- Joins the inner and outer side rails of a small farm robot's frame at each corner.
- Datum: the inner rail's outer face, x = 0, at mid-height. Both side rails are 20 x 20 mm profile with 6 mm slots.
- At x = 0 an M5 screw comes out of the inner rail, on the datum axis, and projects 8 mm.
- The outer rail ends against this part's side. Its axis is at x = 70, and its end has an M5 core thread 10 mm deep. The screw for it is M5 x 22 with an 8.5 mm head, 5 mm high.
- The outer rail must be able to shift 1 mm in and out, to follow a welded hull.
- A 30 mm corner gusset uses an M5 slot nut at x = 18.
- The outer end takes a cap with a 4.3 mm peg, and lies flush with the outer rail at x = 80.
- Load: up to 300 N vertically between the rails.
- Outdoors, wet; 120 a year.

The gusset's slot nut, the M5 core screw and the cap's peg all suit the profile that the side rails use, so I cut this piece from the same 20 x 20 bar in 6063-T6. It is sawn to 80 mm, drilled, slotted and tapped.

The inner end is tapped M5, 10 mm deep, for the 8 mm of screw. The outer end keeps its plain 4.2 mm core, which grips the cap's peg.

At x = 70 a cross bore takes the outer rail's screw. Its 9 mm counterbore goes 6 mm deep, to the slot's floor, so the 5 mm head is sunk and 14 mm of rail remains under it. That leaves 8 mm of the screw in the outer rail's thread. Both bore and counterbore are drawn out by 1 mm each way along the rail, which gives the shift.

At the inner end 300 N x 70 mm = 21 N m. With a section modulus of about 730 mm³ that is 29 MPa, well within the alloy.

The model, in CadQuery:

```python
"""Stub rail. It lies along z with its middle on the origin, so the brief's x is z + 40 here; the outer rail meets its -x side, and the screw's head is sunk in its +x side."""

import cadquery as cq

CLEAR = {3: 3.4, 4: 4.5, 5: 5.5, 6: 6.6, 8: 9}  # clearance holes, ISO 273
RAIL, SLOT, LIP, SLOT_ROOM, SLOT_DEPTH, CORE, CORE_THREAD, HEAD_ROOM = 20, 6, 2, 12, 6, 4.2, 10, 9
DECK_W = 460
BOX_W = 300
HULL_PLAY = 1  # slots let the frame follow the welded hull by this much each way
STUB_L = (DECK_W - BOX_W) / 2

face, floor = RAIL / 2, RAIL / 2 - SLOT_DEPTH
half = [(SLOT / 2, face), (SLOT / 2, face - LIP), (SLOT_ROOM / 2, face - LIP), (SLOT_ROOM / 2, face - LIP - 1), (SLOT / 2, floor)]
slot = (
    cq.Workplane("XY")
    .polyline(half + [(-x, y) for x, y in reversed(half)])
    .close()
    .extrude(STUB_L / 2, both=True)
)

# A rail along z with M5 in its core
result = cq.Workplane("XY").box(RAIL, RAIL, STUB_L).edges("|Z").fillet(1.5)
for turn in range(4):
    result = result.cut(slot.rotate((0, 0, 0), (0, 0, 1), 90 * turn))
result = (
    result.faces("<Z").workplane(origin=(0, 0, 0)).hole(CORE)
    .faces("<Z").workplane(origin=(0, 0, 0)).hole(5, CORE_THREAD)
)

# The sunk hole along x, opened down to the slot's floor and drawn out by HULL_PLAY each way
side = cq.Plane(origin=(RAIL / 2, 0, (STUB_L - RAIL) / 2), xDir=(0, 0, 1), normal=(1, 0, 0))
for across, deep in ((HEAD_ROOM, SLOT_DEPTH), (CLEAR[5], RAIL)):
    result = result.cut(cq.Workplane(side).slot2D(2 * HULL_PLAY + across, across).extrude(-deep))
```
